We need the support for a small linear actuator that hangs upright and pulls up a rope through the floor plate beneath it. Each machine has two such actuators, and each hangs between two supports: 1,200 supports a year.

Take the actuator's axis and the top of the plate as datum. The plate is 5 mm steel and can be tapped; it has a 34 mm hole on the axis for the rope. The actuator's upper eye takes a level 10 mm pin, 190 above the plate. Along the pin the actuator's case is 40 wide. Square to the pin, a tank wall stands 33 from the axis.

The rope pulls with 500 N at most, shared by two supports. For service the actuator must come out upward together with its supports, using hand tools from above. The bay is damp.

Half of 500 N is only 250 N a support, so access and fit settle the shape more than strength does. One angle, laser-cut from 4 mm S235 and bent once, does the job, and the same piece turned round serves the other side.

Its inner face stands 21 from the axis, which leaves 1 mm beside the 40 mm case. The upright is 40 deep, 20 to each side of the axis, and so stays 13 clear of the tank wall. It is 206 high, with a 10.2 hole at 190 for the pin. The pin bears on the hole with 250 / (10 × 4) = 6 MPa.

The foot turns outward to 55 from the axis, away from the rope's hole. Its two 5.5 holes lie at 44, where the heads of M5 screws clear the bend and a key reaches them from above. The top corners are rounded to 12. Powder coating keeps the damp off.

The model, in build123d:

```python
"""Rope tower."""

import math
from functools import cache
from build123d import *

CHASSIS_Z = 240
CLEAR = {3: 3.4, 4: 4.5, 5: 5.5, 6: 6.6, 8: 9}  # ISO 273 medium
PIN_HOLE = 10.2
TOWER_T = 4
ROPE_TOP_Z = 430
ROPE_TOWER, TOWER_SCREWS = (21, 40, 55), (22, 44)  # half width inside, depth, reach of the foot; its screws' pitch and reach


def outline(corners):
    """A face from corners (x, y) or (x, y, radius)."""
    if sum(a[0] * b[1] - a[1] * b[0] for a, b in zip(corners, [*corners[1:], corners[0]])) < 0:
        corners = corners[::-1]
    face = Face(Wire.make_polygon([c[:2] for c in corners]))
    for x, y, *radius in corners:
        if any(radius):
            face = face.fillet_2d(radius[0], [min(face.vertices(), key=lambda v: math.hypot(v.X - x, v.Y - y))])
    return face


def strip(path, t, r=None):
    """The section of a bent sheet that lies to the left of a path; r is the inside radius, one thickness if left out."""
    r, path = r or t, [Vector(p) for p in path]
    ways = [(b - a).normalized() for a, b in zip(path, path[1:])]
    near, far = [], []
    for p, a, b in zip(path, [ways[0], *ways], [*ways, ways[-1]]):
        turn, q = a.cross(b).Z, p + Vector(UP).cross(a + b) * (t / (1 + a.dot(b)))
        radii = (0, 0) if abs(turn) < 1e-9 else (r + t, r) if turn > 0 else (r, r + t)
        near.append((p.X, p.Y, radii[0]))
        far.append((q.X, q.Y, radii[1]))
    return outline(near + far[::-1])


def grid(dx, dy, x=0, y=0):
    return [(x + i * dx / 2, y + j * dy / 2) for i in ((-1, 1) if dx else (0,)) for j in ((-1, 1) if dy else (0,))]


def facing(point, way, x_dir=None):
    """A place at the point, whose Z points that way."""
    way = Vector(way).normalized()
    x_dir = Vector(x_dir or (FORE if abs(way.X) > 0.8 else RIGHT))
    return Location(Plane(point, x_dir - way * x_dir.dot(way), way))


def bore(places, d, depth):
    """Holes in the part being built, reaching depth to each side of their places."""
    with Locations(*places):
        Cylinder(d / 2, 2 * depth, mode=Mode.SUBTRACT)


def pad(face, z0, z1, at=Location(), mode=Mode.ADD):
    """A sketch extruded from z0 to z1 along the Z of a place."""
    extrude(at * Pos(0, 0, z0) * face, z1 - z0, dir=at.z_axis.direction, mode=mode)


UP = (0, 0, 1)
RIGHT = (1, 0, 0)
FORE = (0, 1, 0)
REAR_VIEW = Location(Plane.XZ)


@cache
def make_rope_tower():
    """One of two bolted uprights, between which a rope's actuator hangs."""
    (half, depth, toe), eye = ROPE_TOWER, ROPE_TOP_Z - CHASSIS_Z
    with BuildPart() as upright:
        pad(strip([(half, eye + 16), (half, 0), (toe, 0)], TOWER_T), -depth / 2, depth / 2, REAR_VIEW)
        fillet(upright.edges().filter_by(Axis.X).group_by(Axis.Z)[-1], 12)
        bore([facing((half, 0, eye), RIGHT)], PIN_HOLE, 2 * TOWER_T)
        bore(grid(0, *TOWER_SCREWS), CLEAR[5], 2 * TOWER_T)
    return upright.part


result = make_rope_tower()
```
